A sprung wheel arm on an indoor powered wheelchair needs a hub to swing on. The hub turns about a fixed 14 mm sleeve, 74 mm long between two chassis plates, on two flanged bronze bushes: 20 mm outside, 11 mm deep in the hub, with flanges 26 mm across and 3 mm thick. The arm's 22 mm steel tube meets the hub square to its axis, 21 mm outboard of its middle. The arm swings through 11 degrees. At full bump the outer bush carries 3.6 kN. We build 80 arms a year.

The hub has to join a steel tube and keep two bushes in line, so it is S355, turned from tube and welded to the arm.

Length comes from the sleeve: 74 mm less two 3 mm flanges leaves 68 mm. I make it 67.6 mm, which gives 0.4 mm of end play, so the plates can be bolted hard on the sleeve without pinching the arm.

The bore is 20 mm for the pressed bushes, with a 0.4 mm lead-in at each mouth. Welding on one side pulls the bore out of round, so it is reamed afterwards, right through, which also puts both bushes on one axis.

Outside it is 28 mm. The 4 mm wall is twice that of a 2 mm arm tube, so it takes the weld's heat, and it backs the 26 mm flanges fully. At 3.6 kN the outer bush sees 18 MPa over its 14 × 14 mm bearing area, which suits slow swinging.

CAD program (CadQuery, mm):

```python
"""Pivot boss."""

import cadquery as cq

BOSS_D, BOSS_BORE, BOSS_L = 28, 20, 67.6
LEAD_IN = 0.4  # chamfer at the mouth of each reamed or bored hole
LEAD = 0.5  # chamfer at each end of the outside

result = (
    cq.Workplane("XY")
    .workplane(offset=-BOSS_L / 2)
    .circle(BOSS_D / 2)
    .circle(BOSS_BORE / 2)
    .extrude(BOSS_L)
    .faces("|Z")
    .edges(cq.selectors.RadiusNthSelector(-1))
    .chamfer(LEAD)
    .faces("|Z")
    .edges(cq.selectors.RadiusNthSelector(0))
    .chamfer(LEAD_IN)
)
```
